Needed: the piece that lifts a truck's steering plate above its deck and turns with it. It stands on the inner ring of a slewing bearing. Datum: that ring's top face, on the steering axis.

- Inner ring: bore 160, which must centre the piece.
- The fixed outer ring has a lip 212.1 in inside diameter, 4 high.
- The deck's top is at 20. Eight screw heads on a 240 circle reach up to 28.
- The steering plate lies on top. Its tongue reaches 147 from the axis and sweeps over those heads.
- A gearbox neck, up to 124 in diameter, passes through the middle.
- Six M8 screws on a 182 circle, every 60°, clamp plate, piece and ring to the gearbox.
- Load: a tilting moment of 370 Nm from the handle.
- 1,000 a year.

Everything round this piece is concentric, so it is a ring turned from hollow S355 bar, drilled and zinc plated.

The height is 32. The highest screw heads stand at 28, so the tongue passes 4 above them.

A spigot 4 long and 159.98 in diameter centres the ring in the bearing's bore, with a 0.5 lead-in. The outside is 208, which leaves 2 to the fixed lip. The bore is 148, 12 clear of the gearbox neck.

That wall of 30 holds six plain 9 mm holes on the 182 circle, with 12.5 of steel inside them and 8.5 outside. The screws pass right through, so the ring needs no threads. The 370 Nm adds about 4 x 370 / (6 x 0.182) = 1.4 kN to the most loaded screw, which is little for an M8.

The model, in CadQuery:

```python
"""Steering spacer. Its spigot pilots in the ball ring."""

import cadquery as cq

CLEAR = {3: 3.4, 4: 4.5, 5: 5.5, 6: 6.6, 8: 9, 10: 11, 12: 13.5, 14: 14.5, 16: 17.5, 20: 21}
PILOT_PLAY = 0.02
RING_BORE = 160
INNER_PCD = 182
SPACER_D, SPACER_H = 208, 32

INNER_BOLT_ANGLES = range(30, 360, 60)

r, bore, pilot = SPACER_D / 2, RING_BORE / 2 - 6, (RING_BORE - PILOT_PLAY) / 2
spacer = (
    cq.Workplane("XZ")
    .polyline([(bore, -4), (pilot - 0.5, -4), (pilot, -3.5), (pilot, 0), (r - 0.5, 0), (r, 0.5), (r, SPACER_H), (bore, SPACER_H)])
    .close()
    .revolve(360, (0, 0, 0), (0, 1, 0))
)
bolt_holes = (
    cq.Workplane("XY")
    .polarArray(INNER_PCD / 2, INNER_BOLT_ANGLES[0], 360, len(INNER_BOLT_ANGLES))
    .circle(CLEAR[8] / 2)
    .extrude(SPACER_H)
)

result = spacer.cut(bolt_holes)
```
